A router's gantry needs the right-hand leg that joins a cross member under the bed to a beam above it.

- Datum: the cross member's middle, floor level, and the leg's flat inner face.
- Cross member end: 180 x 20 mm, centred 50 mm up. M8 threads at ±24 and ±72 mm; 5 mm pins at ±48 mm.
- Beam end: 75 x 138 mm, its front 115 mm behind the middle, centred 447 mm up. M8 threads 135 and 177 mm behind, 405 and 489 mm up; one 5 mm pin 120.5 mm behind, 385 mm up.
- Two buffers, 20 x 10 mm with M6 studs, 75 mm behind, 422 and 472 mm up, standing 4 mm proud of the inner face.
- An M6 grease nipple, 70 mm up on the middle.
- Load: 1,130 N at the cutter, fore and aft or sideways, up to 370 mm above the floor.
- Room outward: 140 mm. The outside is to be closed by a flat cover.
- 300 a year.

The load bends the leg with 1,130 x 0.32 = 360 N m at the cross member, and the beam sits well behind it. A box that leans back 21 degrees joins the two directly. Sideways the two legs share the load, and each bends with at most 565 x 0.397 = 224 N m at the beam, which stresses the box to less than 10 MPa.

At 300 a year a metal die would not pay, so it is sand cast in A356. The box opens outward, with 1.5 degrees of draft and 3 mm fillets. A 12 mm web carries the bolts, a rim 6 mm thick at its mouth gives depth, and two ribs cross the web. The box is 90 mm deep. Six bosses take the cover's screws.

Below the box only the web goes down, as a 170 mm wide tab with four M8 bolts in one row, since the cross member is just 20 mm thick. The front pin has a round hole and the rear one a slot, so their spacing needn't match exactly. The buffers sit in 6 mm recesses. Through four more holes the casting is screwed down for milling.

CAD program (CadQuery, mm):

```python
"""Right upright, laid on its flat inner face: x runs back, y up from the floor, z outward."""

import math
import cadquery as cq

X_TRAVEL = 610
GANTRY_Y = 710
BED_Z = 200
PLANK_T = 30
TUBE = 50
BEARER_T = 19
TUBE_TOP = BED_Z - PLANK_T - BEARER_T
PAD_T = 11
HG15_HEIGHT = 28
HG20_HEIGHT = 30
BUFFER_D = 20
BUFFER_H = 10
X_BUFFER_PITCH = 50
SPAN = 752
UPRIGHT_W = 90
CROSS_W, CROSS_T = 180, 20
UPRIGHT_OUTLINE = [(-95, 93), (95, 93), (145, 322), (202, 372), (202, 522), (71, 522)]  # behind the cross member's middle, above the floor
UPRIGHT_R, DRAFT = 8, 1.5
WEB_T, RIM_T, TAB_DROP, BOSS_D, CAST_FILLET = 12, 6, 24, 12, 3
COVER_SCREWS = [(-40, 103), (40, 103), (-2, 308), (122, 265), (104, 512), (192, 447)]
HOLD_DOWNS = [(-45, 150), (60, 150), (156, 403), (156, 499)]  # screw the casting to the mill's plate; hidden by the bed and the beam
UPRIGHT_RIBS, CAST_RIB = (195, 386), (9, 16)
DOWEL_SLOT = 7
BEAM_Y = 825
BEAM_Z = 447
RAIL_SEAT = 2
BEAM_BOLTS = ((20, 62), 42)
CARRIAGE_W = 134
PITCH = {4: 0.7}
CLEARANCE = {6: 6.6, 8: 9}
LEAD_IN = 0.5
DOWEL = 5
PIN_FIT = 0.02
SIDES = (-1, 1)


def spaced(count, pitch):
    return [(k - (count - 1) / 2) * pitch for k in range(count)]


Y_SEAT_Z = TUBE_TOP - TUBE - PAD_T
CROSS_Z = Y_SEAT_Z - HG20_HEIGHT
CARRIAGE_Y = BEAM_Y + RAIL_SEAT - HG15_HEIGHT
BEAM_X = BEAM_Y - GANTRY_Y

CROSS_TAPS = [(x, CROSS_Z - CROSS_T / 2) for x in spaced(4, 48)]
CROSS_DOWELS = [(x, CROSS_Z - CROSS_T / 2) for x in spaced(2, 96)]
BEAM_TAPS = [(BEAM_X + x, BEAM_Z + k * BEAM_BOLTS[1]) for x in BEAM_BOLTS[0] for k in SIDES]
BEAM_DOWEL = (BEAM_X + 5.5, BEAM_Z - 62)
X_BUFFER_SUNK = BUFFER_H - (SPAN - X_TRAVEL - CARRIAGE_W) / 2
X_BUFFER_TAPS = [(CARRIAGE_Y - GANTRY_Y - 14, BEAM_Z + y) for y in spaced(2, X_BUFFER_PITCH)]
GREASE_POINT = (0, CROSS_Z + 10)


def rounded(points, radius, inset=0, bosses=()):
    """The rounds of a counterclockwise outline: centre, radius (negative if hollow), first and last outward normal."""
    points = [cq.Vector(*p) for p in points]
    ways = [(b - a).normalized() for a, b in zip(points, points[1:] + points[:1])]
    normals = [cq.Vector(w.y, -w.x) for w in ways]
    rounds = []
    for k, (p, way, n) in enumerate(zip(points, ways, normals)):
        m = normals[k - 1]
        r = radius if m.cross(n).z > 0 else -radius
        rounds.append((p - (m + n) * ((r + inset) / (1 + m.dot(n))), r, m, n))
        for at in bosses:
            boss = cq.Vector(*at)
            gap = (p - boss).dot(n)
            if abs(gap) < BOSS_D:  # the boss stands on this side of the outline
                rise = gap - inset - radius
                run = math.sqrt((BOSS_D / 2 + radius) ** 2 - rise**2)
                c0, c1 = (boss + n * rise + way * (s * run) for s in SIDES)
                n0, n1 = (boss - c0).normalized(), (boss - c1).normalized()
                rounds += [(c0, radius, n, n0), (boss, -BOSS_D / 2, n0, n1), (c1, radius, n1, n)]
    return rounds


def ring(rounds, inset, z):
    """The closed wire through these rounds, at height z."""
    arcs = [[c + n * (r - inset) + cq.Vector(0, 0, z) for n in (a, (a + b).normalized(), b)] for c, r, a, b in rounds]
    edges = []
    for last, arc in zip(arcs[-1:] + arcs[:-1], arcs):
        if (arc[0] - last[2]).Length > 1e-6:
            edges.append(cq.Edge.makeLine(last[2], arc[0]))
        edges.append(cq.Edge.makeThreePointArc(*arc))
    return cq.Wire.assembleEdges(edges)


def drafted(rounds, z0, z1, level=0, angle=DRAFT):
    """A prism that narrows upward by the casting's draft; it has the outline's size at z = level."""
    slope = math.tan(math.radians(angle))
    wires = [ring(rounds, (z - level) * slope, z) for z in (z0, z1)]
    return cq.Workplane(obj=cq.Solid.makeLoft(wires, True))


def turned(*points):
    """A revolve about z through (diameter, z) points."""
    return cq.Workplane("XZ").polyline([(d / 2, z) for d, z in points]).close().revolve(360, (0, 0), (0, 1))


def drill(body, tool, places, z=0):
    for x, y in places:
        body = body.cut(tool.translate((x, y, z)))
    return body


def upright_casting():
    """A leaning, ribbed box that opens outward, with a tab down to the cross member."""
    inset = RIM_T + UPRIGHT_W * math.tan(math.radians(DRAFT))
    mouth = rounded(UPRIGHT_OUTLINE, UPRIGHT_R, inset, COVER_SCREWS)
    room = drafted(mouth, WEB_T, WEB_T + UPRIGHT_W, UPRIGHT_W, -DRAFT)
    room = room.faces("<Z").edges().fillet(CAST_FILLET)

    floor, crest = WEB_T - 0.1, WEB_T + CAST_RIB[1]
    low, high = (CAST_RIB[0] / 2 - (z - WEB_T + 2) / math.tan(math.radians(86)) for z in (floor, crest))
    profile = [(0, 0), (0, floor)]
    for y in UPRIGHT_RIBS:
        profile += [(y - low, floor), (y - high, crest), (y + high, crest), (y + low, floor)]
    profile += [(2 * BEAM_Z, floor), (2 * BEAM_Z, 0)]
    ribs = (
        cq.Workplane("YZ", origin=(-250, 0, 0))
        .polyline(profile)
        .close()
        .extrude(500)
        .edges("|X and (not <Y) and (not >Y)")
        .fillet(CAST_FILLET)
    )
    room = room.cut(ribs)

    x, y = (CROSS_W - 10) / 2, CROSS_Z - TAB_DROP
    tab = rounded([(-x, y), (x, y), (x, y + 66), (-x, y + 66)], UPRIGHT_R)

    foot, blend = UPRIGHT_OUTLINE[0][1], 2 * CAST_FILLET
    reach = CROSS_W / 2 - 7
    cove = (
        cq.Workplane("YZ", origin=(-reach, 0, 0))
        .moveTo(foot - blend + 1, WEB_T - 1)
        .lineTo(foot + 2, WEB_T - 1)
        .lineTo(foot + 2, WEB_T + blend)
        .lineTo(foot - blend + 1, WEB_T + blend)
        .close()
        .extrude(2 * reach)
    )
    hollow = (
        cq.Workplane("YZ", origin=(-reach - 1, 0, 0))
        .center(foot - blend + 0.5, WEB_T + blend - 0.1)
        .circle(blend)
        .extrude(2 * reach + 2)
    )

    return (
        drafted(rounded(UPRIGHT_OUTLINE, UPRIGHT_R), 0, UPRIGHT_W)
        .union(drafted(tab, 0, WEB_T))
        .union(cove.cut(hollow))
        .cut(room)
    )


upright = upright_casting()

# bolts and through holes in the web
upright = (
    upright.copyWorkplane(cq.Workplane("XY", origin=(0, 0, WEB_T)))
    .pushPoints(CROSS_TAPS + BEAM_TAPS)
    .cboreHole(CLEARANCE[8], 16, 2, depth=WEB_T)
    .pushPoints(X_BUFFER_TAPS + [GREASE_POINT])
    .hole(6, depth=WEB_T)
    .pushPoints(HOLD_DOWNS)
    .hole(CLEARANCE[6], depth=WEB_T)
)

# buffer recesses and the dowel slot, in the inner face
upright = upright.cut(cq.Workplane("XY").pushPoints(X_BUFFER_TAPS).circle((BUFFER_D + 4) / 2).extrude(X_BUFFER_SUNK))
upright = upright.cut(cq.Workplane("XY").pushPoints(CROSS_DOWELS[1:]).slot2D(DOWEL_SLOT, DOWEL + PIN_FIT).extrude(8))

# reamed dowel holes
ream, drilled, cone = DOWEL + PIN_FIT, DOWEL - 0.2, DOWEL + 2 * LEAD_IN
dowel_hole = turned(
    (0, 0), (cone, 0), (ream, (cone - ream) / 2), (ream, 8), (drilled, 8), (drilled, 8.55), (0, 8.55 + 0.3 * drilled)
)
upright = drill(upright, dowel_hole, [CROSS_DOWELS[0], BEAM_DOWEL])

# tapped holes for the cover
core, deep = 4 - PITCH[4], 12 + 3 * PITCH[4]
cover_tap = turned((0, 0), (4, 0), (4, -12), (core, -12), (core, -deep), (0, -deep - 0.3 * core))
upright = drill(upright, cover_tap, COVER_SCREWS, UPRIGHT_W)

# hold-down recesses
upright = drill(upright, turned((0, 0), (16, 0), (16, 4), (0, 4 + 0.3 * 16)), HOLD_DOWNS)

result = upright
```
